A machine table bolts to this saddle of a ball linear guide, which carries 12 kN down, up or sideways and briefly 40 kN down; 60,000 are needed a year. From the rail's middle plane and the bed, the table lies 48 mm up and its shoulder 50 out, with M10 screws from above or M8 from below on 82 by 62; 6.35 mm balls run 16.5 out, 19.5 and 29 up, bearing at 45 degrees on a rail 34 by 29, and return 26.9 out, 13.5 and 35 up. End caps 100 apart have 6.4 mm spigots, 2.6 long, at 28 out, 24.25 up, and M4 screws there and at 15 out, 40.5 up; retainers reach 32.8 up, and at mid-length a tab 20.1 out, 12 up, with a 1.9 mm peg at 18.6 out, 14.2 up; seal strips reach 21.3 out, 9.7 up; the bed needs 7.5 clearance.

Balls need a hard track and the bridge over the rail needs a tough core, so I choose 20MnCr5, case-hardened. A forged channel saves much of the milling; its skirt feet keep 5 degrees of draft.

Lifting with 12 kN bends the bridge. It is 14 mm thick under the top channels, and 6 kN × 45 mm over 100 × 14² / 6 is 83 MPa.

The raceways have a radius of 3.3 mm, 0.52 of the ball, and widen by 0.03 mm between 4 and 1.5 mm from each end so that balls take up load gradually. Return bores of 6.8 mm let the balls roll freely and leave 2.6 mm of steel below the lower pair.

The M10 threads pass an M8 bolt through their core, and 15 mm reliefs under the flange take its head. Under each leg, a 10 mm recess and a 2 mm hole take the retainer's tab and peg.

The model, in CadQuery:

```python
"""Body."""

from math import cos, radians, sin, tan
import cadquery as cq

BALL_D, GROOVE_R, CONTACT_ANGLE, PRELOAD = 6.35, 3.3, 45, 0.01  # the preload is set by the choice of ball grade
ROW_X, ROW_MID_Z, ROW_SPAN = 16.5, 24.25, 9.5
TURN_R, TURN_TILT, RETURN_D = 6, 30, 6.8
CROWN, CROWN_L = 0.03, 4  # relief at the raceways' ends
MOUTH, MOUTH_L = 0.3, 1.5  # lead-in for the balls that come from the end caps
BODY_W, BODY_L, TOP_Z, BOTTOM_Z = 100, 100, 48, 7.5
HOLES_X, HOLES_Y, HOLE_D, HOLE_CSK_D = 82, 62, 10, 11.6
FLANGE_Z, DATUM_Z, DATUM_STEP, EDGE_CHAMFER = 31.5, 35.5, 0.6, 1.5
SKIRT_W, SKIRT_Z, SKIRT_ANGLE, FLANGE_R = 69, 13, 20, 3
FORGE_DRAFT = 5  # on the foot of each skirt
PAD_W, CHANNEL_W, CHANNEL_DEEP = 20, 13, 1
RELIEF_D, RELIEF_Z = 15, 32.5  # takes the head of an M8 bolt from below
ROOT_R = 0.5  # in inside corners, against cracks
CEILING_Z, LEG_X, WALL_X, REBATE_X, REBATE_Z = 33, 16.2, 17.6, 22.7, 9.7  # tunnel for the rail
SCREW_D = 4
TAP_D = 3.3
TAP_DEEP = 10
DRILL_DEEP = 13
DRILL_POINT = 0.6
UPPER_SCREW, LOWER_SCREW = (15, 40.5), (28, ROW_MID_Z)
SPIGOT_D = 6.5
SPIGOT_SEAT_DEEP = 3
RECESS_D, RECESS_X, RECESS_Z = 10, 15.6, 12  # under each leg, for a lower retainer's tab
PEG_D = 2
PEG_X = 18.6
PEG_HOLE_Z = 14.5
ROWS = [(side, level) for side in (1, -1) for level in (1, -1)]
SCREWS = [(side * x, z) for x, z in (UPPER_SCREW, LOWER_SCREW) for side in (1, -1)]
SPIGOTS = SCREWS[2:]
FLANGE_HOLES = [(i * HOLES_X / 2, j * HOLES_Y / 2) for i, j in ROWS]
GROOVE_OFFSET = GROOVE_R - BALL_D / 2 + PRELOAD / 2
FLANGE_ROOT_X = SKIRT_W / 2 + (FLANGE_Z - SKIRT_Z) * tan(radians(SKIRT_ANGLE))


def row_point(side, level, distance=0, angle=0):
    """(x, z) at a distance from a loaded row's centre line, away from the rail's head."""
    return (side * (ROW_X + distance * cos(radians(angle))),
            ROW_MID_Z + level * (ROW_SPAN / 2 + distance * sin(radians(angle))))


BODY_GROOVES = [row_point(*row, -GROOVE_OFFSET, CONTACT_ANGLE) for row in ROWS]
RETURN_BORES = [row_point(*row, 2 * TURN_R, TURN_TILT) for row in ROWS]
RACEWAY_END = [(GROOVE_R + MOUTH, 0), (GROOVE_R + CROWN, MOUTH_L), (GROOVE_R, CROWN_L)]  # radius, depth


def mirrored(half):
    """A whole outline from its right half."""
    return half + [(-x, z) for x, z in reversed(half)]


def counterbore(points, d, deep):
    """Milled seats, from z = 0 up."""
    return (cq.Workplane("XY").pushPoints(points).circle(d / 2).extrude(deep)
            .faces(">Z").edges().fillet(ROOT_R))


def round_corners(part, corners):
    """Rounds each (x, z, radius) on both sides."""
    for x, z, radius in corners:
        for side in (1, -1):
            part = part.edges(cq.selectors.NearestToPointSelector((side * x, 0, z))).fillet(radius)
    return part


def skirt_x(z):
    return SKIRT_W / 2 - (SKIRT_Z - z) * tan(radians(FORGE_DRAFT))


def lengthwise():
    """The section's plane, at the end from which it is extruded."""
    return cq.Workplane("XZ", origin=(0, BODY_L / 2, 0))


def turned(outline):
    """A round cutter from its (radius, depth) outline, from z = 0 down."""
    points = [(0, 0)] + [(r, -depth) for r, depth in outline]
    return cq.Workplane("XZ").polyline(points).close().revolve(360, (0, 0), (0, 1)).val()


w, under, floor = BODY_W / 2, BODY_W / 2 - DATUM_STEP, TOP_Z - CHANNEL_DEEP
pad, outer_pad = PAD_W / 2, PAD_W / 2 + CHANNEL_W
body = lengthwise().polyline(mirrored([
    (LEG_X, CEILING_Z), (LEG_X, REBATE_Z), (REBATE_X, REBATE_Z), (REBATE_X, BOTTOM_Z),
    (skirt_x(BOTTOM_Z), BOTTOM_Z), (SKIRT_W / 2, SKIRT_Z), (FLANGE_ROOT_X, FLANGE_Z), (under, FLANGE_Z),
    (under, DATUM_Z), (w, DATUM_Z), (w, TOP_Z - EDGE_CHAMFER), (w - EDGE_CHAMFER, TOP_Z),
    (outer_pad, TOP_Z), (outer_pad - CHANNEL_DEEP, floor), (pad + CHANNEL_DEEP, floor), (pad, TOP_Z),
])).close().extrude(BODY_L)
body = round_corners(body, [(FLANGE_ROOT_X, FLANGE_Z, FLANGE_R), (LEG_X, CEILING_Z, ROOT_R),
                            (REBATE_X, REBATE_Z, ROOT_R), (under, DATUM_Z, ROOT_R)])

# The tunnel where the four raceways widen it; their edges reach round the balls and help to keep them in.
body = body.cut(lengthwise().moveTo(0, ROW_MID_Z).rect(2 * WALL_X, ROW_SPAN).extrude(BODY_L))
body = body.cut(lengthwise().pushPoints(BODY_GROOVES).circle(GROOVE_R).extrude(BODY_L))

body = (body.copyWorkplane(cq.Workplane("XY", origin=(0, 0, TOP_Z)))
        .pushPoints(FLANGE_HOLES).cskHole(HOLE_D, HOLE_CSK_D, 90))
body = body.cut(counterbore(FLANGE_HOLES, RELIEF_D, RELIEF_Z))
body = body.cut(counterbore([(RECESS_X, 0), (-RECESS_X, 0)], RECESS_D, RECESS_Z))
body = body.cut(cq.Workplane("XY").pushPoints([(PEG_X, 0), (-PEG_X, 0)]).circle(PEG_D / 2).extrude(PEG_HOLE_Z))
body = body.cut(lengthwise().pushPoints(RETURN_BORES).circle(RETURN_D / 2).extrude(BODY_L))

screw_hole = turned([(SCREW_D / 2, 0), (SCREW_D / 2, TAP_DEEP), (TAP_D / 2, TAP_DEEP),
                     (TAP_D / 2, DRILL_DEEP), (0, DRILL_DEEP + DRILL_POINT)])
raceway_mouth = turned(RACEWAY_END + [(0, CROWN_L)])
for side in (-1, 1):
    end = cq.Workplane(cq.Plane((0, side * BODY_L / 2, 0), (-side, 0, 0), (0, side, 0)))
    body = (body.copyWorkplane(end).pushPoints(SCREWS)
            .eachpoint(lambda loc: screw_hole.moved(loc), True, "cut"))
    body = body.copyWorkplane(end).pushPoints(SPIGOTS).hole(SPIGOT_D, SPIGOT_SEAT_DEEP)
    body = (body.copyWorkplane(end).pushPoints(BODY_GROOVES)
            .eachpoint(lambda loc: raceway_mouth.moved(loc), True, "cut"))

result = body
```
